This wall stands across the front of a drone's pod, between the cabin and a box that carries the front engine and the nose leg. x is from the centreline (left positive), z above ground.

- Fill the pod's section behind y = −960: the skin is 286 mm wide there, 1.5 mm thick, and given by the lines.
- Engine box: two 6 mm boards with inner faces at x = ±45, each with 30 mm tabs centred at z = 335 and 410.
- Keels: two 6 mm boards with inner faces at x = ±106 and a 30 mm tab at z = 372.
- Wire grommets for 25 mm holes at x = ±80, z = 368; a hose grommet for a 10 mm hole at x = −122, z = 400. Both suit an 8 mm wall.
- Electronic units: 2.9 mm tapping screws at x = ±74, z = 421 and 475, and at x = ±40, z = 468. They reach 6 mm in.
- Load: 600 N upward from the nose leg, 84 mm ahead.
- 12 needed yearly.

A flat wall with many slots and holes is quickest to cut by laser, and birch plywood glues well to the boards that meet it. It is 8 mm thick, as the grommets ask, and the 6 mm screw ends stay inside it.

The nose leg's 600 N at 84 mm makes 50 N m. The box's tabs are 75 mm apart in height, so they pull with 670 N, or about 340 N on each side. A tab is glued over some 570 mm² in its slot, which comes to 0.6 MPa.

The slots are 0.15 mm larger than the tabs, for the glue, and they also set the boards in place without a jig. Units are held by 2.2 mm pilot holes. The outline stays just inside the skin, so the edge can be bonded all round. Varnish keeps damp and oil out.

The model, in CadQuery:

```python
"""Front firewall, drawn flat: x to the left, y up from the chine, which lies 406 above ground, and z forward from the wall's aft face."""

import math
import cadquery as cq

GLUE = 0.15
HANDS = (1, -1)  # left, right
CHINE = 406  # height of the chine and of the wing's chord plane
NOSE_Y, FRONT_Y, REAR_Y, CONE_Y = -1315, -960, 380, 580
POD_WALL = 1.5
POD_FULLNESS = 2.6
POD_ROWS = [
    (NOSE_Y, 44, 44, 0, 33, 400, 55, 400),
    (-1305, 72, 72, 0, 46, 300, 66, 320),
    (-1285, 100, 100, 0, 61, 240, 80, 260),
    (-1250, 121, 110, 0, 75, 220, 94, 240),
    (-1200, 131, 110, 0, 87, 220, 108, 230),
    (-1100, 137, 110, 0, 99, 225, 125, 230),
    (FRONT_Y, 143, 110, 0, 103, 230, 138, 225),
    (-750, 164, 85, 0, 105, 205, 151, 215),
    (-550, 189, 60, 0, 105, 195, 157, 210),
    (-440, 211, 48, 0, 105, 200, 156, 210),
    (-360, 240, 45, 0, 105, 215, 156, 210),
    (-280, 275, 45, 0, 105, 232, 156, 210),
    (-180, 290, 50, 0.1, 105, 240, 156, 210),
    (-40, 285, 60, 0.4, 105, 240, 156, 210),
    (100, 244, 70, 0.8, 105, 245, 156, 210),
    (200, 215, 70, 0.8, 105, 250, 154, 210),
    (REAR_Y, 184, 60, 0.6, 103, 250, 148, 205),
    (480, 150, 90, 0.4, 80, 250, 116, 220),
    (CONE_Y, 62, 62, 0.3, 26, 300, 40, 300),
]
WALL_T = 8
FRAME_T = 6
KEEL_X = 106
TAB = 30
PILOT = 2.2
FRONT_TAB_Z = 372
BOX_X, BOX_FLOOR_Z, BOX_TOP = 45, 300, 445  # the engine box: inner faces of its sides, underside of its floor
NOSE_WAY = (80, 368)
FUEL_WAYS = [(-122, 400), (-132, 375)]
GROMMET, FUEL_GROMMET = 25, 10  # their holes
LEAD_Y = -360
ROOT_X = 240
ROOT_FOIL = (460, 14, 0.25)
SURFACE_TAIL = 78
COVE, COVE_HALF = 6, 11.4  # where the fixed skin ends ahead of the hinge, and its half thickness there
LUG_OUT = 5
REGULATOR = (44, 30, 14)
TURRET_DRIVER = (70, 50, 18)
TRAIL_Y = LEAD_Y + ROOT_FOIL[0]


def foil_height(section, along, side):
    """Height of an aerofoil's upper (1) or lower (-1) face over its chord. All sections are alike at the cove."""
    chord, camber, swell = section
    cove = chord - SURFACE_TAIL - COVE

    def naca(u):
        return 0.2969 * math.sqrt(u) - 0.123 * u - 0.3516 * u**2 + 0.2843 * u**3 - 0.1015 * u**4

    rest = max(1 - along / cove, 0)
    half = COVE_HALF * naca(along / chord) / naca(cove / chord) * (1 + swell * rest)
    return side * half + camber * 6.75 * along / cove * rest**2


def pod_row(y):
    """The pod's sizes at y, on curves that pass through its rows and never overshoot them."""
    k = min(max(sum(row[0] <= y for row in POD_ROWS) - 1, 0), len(POD_ROWS) - 2)

    def rate(i, n):
        i = min(max(i, 0), len(POD_ROWS) - 2)
        return (POD_ROWS[i + 1][n] - POD_ROWS[i][n]) / (POD_ROWS[i + 1][0] - POD_ROWS[i][0])

    def slope(i, n):
        before, after = rate(i - 1, n), rate(i, n)
        return 2 * before * after / (before + after) if before * after > 0 else 0

    a, b = POD_ROWS[k], POD_ROWS[k + 1]
    h = b[0] - a[0]
    t = (y - a[0]) / h
    return [(1 + 2 * t) * (1 - t) ** 2 * a[n] + t * (1 - t) ** 2 * h * slope(k, n) + t * t * (3 - 2 * t) * b[n] + t * t * (t - 1) * h * slope(k + 1, n) for n in range(1, 8)]


def pod_section(y, side):
    """Half width, and height over x, of the pod's upper (1) or lower (-1) half: a crown on a shelf that rolls off to the chine.
    Beside the wing the shelf is as high as the wing's root, so that the two blend."""

    def terms(at):
        wide, fall, sharp, *rest = pod_row(at)
        high, dome = rest[:2] if side > 0 else rest[2:]
        roll = lambda x: (math.sqrt(max(1 - (1 - min((wide - x) / fall, 1)) ** 2, 0) + sharp**2) - sharp) / (math.hypot(1, sharp) - sharp)
        crown = lambda x: max(1 - (x / dome) ** POD_FULLNESS, 0) ** 2
        return wide, high, roll, crown

    root = min(max(y, LEAD_Y + 1), TRAIL_Y)
    _, high, roll, crown = terms(root)
    shelf = (abs(foil_height(ROOT_FOIL, root - LEAD_Y, side)) / roll(ROOT_X) - high * crown(ROOT_X)) / (1 - crown(ROOT_X))
    wide, high, roll, crown = terms(y)
    return wide, lambda x: roll(abs(x)) * (shelf + (high - shelf) * crown(abs(x)))


def pod_trace(y, side, inset, thick=0):
    """Fine points (x, height) from beyond the chine to the middle, inset under the skin, for a frame of that thickness."""

    def point(at, turn):
        wide, height = pod_section(at, side)
        x = wide * math.cos(turn)
        return complex(x, height(x))

    points = []
    for k in range(161):
        turn = k * math.pi / 320
        here = point(y, turn)
        way = point(y, turn + 0.001) - point(y, max(turn - 0.001, 0))
        way /= abs(way)
        lean = abs(((point(y + 0.5, turn) - point(y - 0.5, turn)) / way).imag)
        spot = here + 1j * way * (inset * math.hypot(1, lean) + lean * thick / 2)
        if k == 0:
            points.append(spot - 60 * way)
        points.append(spot)
    points[-1] = complex(0, points[-1].imag)
    return points


def pod_line(y, side, inset=0.0, floor=0.0, thick=0, count=20):
    """Points (x, z) across one half of the pod from floor to floor, closer where it bends."""
    trace = pod_trace(y, side, inset, thick)
    k = max(i for i, p in enumerate(trace) if p.imag <= floor or i == 0)
    a, b = trace[k], trace[k + 1]
    trace = [a + (b - a) * (floor - a.imag) / (b.imag - a.imag), *trace[k + 1 :]]
    run = [0]
    for a, b in zip(trace, trace[1:]):
        run.append(run[-1] + abs(b - a))
    half = []
    for n in range(count + 1):
        s = run[-1] * (0.35 * n / count + 0.65 * (n / count) ** 2)
        i = min(sum(r <= s for r in run) - 1, len(run) - 2)
        half.append(trace[i] + (trace[i + 1] - trace[i]) * (s - run[i]) / (run[i + 1] - run[i]))
    return [(p.real, side * p.imag) for p in half] + [(-p.real, side * p.imag) for p in half[-2::-1]]


def pod_outline(y, inset, thick=0):
    """Upper and lower line of a whole section, meeting at the chine."""
    upper, lower = pod_line(y, 1, inset, 0, thick), pod_line(y, -1, inset, 0, thick)
    wide = min(upper[0][0], lower[0][0])
    return [[(wide, 0), *[p for p in line[1:-1] if abs(p[0]) < wide or abs(p[1]) > 1], (-wide, 0)] for line in (upper, lower)]


def frame_outline(y, thick):
    """The outline of a frame whose middle lies at y, about the chine."""
    upper, lower = pod_outline(y, POD_WALL + GLUE / 3, thick)
    return (
        cq.Workplane("XY")
        .spline(upper, parameters=list(range(len(upper))))
        .spline(lower[::-1], parameters=list(range(len(lower))))
        .wire()
    )


def keel_tabs(heights):
    return [(hand * (KEEL_X + FRAME_T / 2), z - CHINE) for hand in HANDS for z in heights]


def both_sides(spot):
    return [(hand * spot[0], spot[1] - CHINE) for hand in HANDS]


def box_tabs():
    return [BOX_FLOOR_Z + 35 - CHINE, BOX_TOP - 35 - CHINE]


# Where the screws of the two upright servo regulators and of the turret driver go
regulator_lugs = [(hand * 74, 448 - CHINE + end * (REGULATOR[0] / 2 + LUG_OUT)) for hand in HANDS for end in (1, -1)]
turret_lugs = both_sides((TURRET_DRIVER[0] / 2 + LUG_OUT, 468))

wall = (
    frame_outline(FRONT_Y + WALL_T / 2, WALL_T)
    .pushPoints([(hand * (BOX_X + FRAME_T / 2), z) for hand in HANDS for z in box_tabs()] + keel_tabs([FRONT_TAB_Z]))
    .rect(FRAME_T + GLUE, TAB + GLUE)
    .pushPoints(both_sides(NOSE_WAY))
    .circle(GROMMET / 2)
    .pushPoints([(FUEL_WAYS[0][0], FUEL_WAYS[0][1] - CHINE)])
    .circle(FUEL_GROMMET / 2)
    .pushPoints(regulator_lugs + turret_lugs)
    .circle(PILOT / 2)
    .extrude(WALL_T)
)

result = wall
```
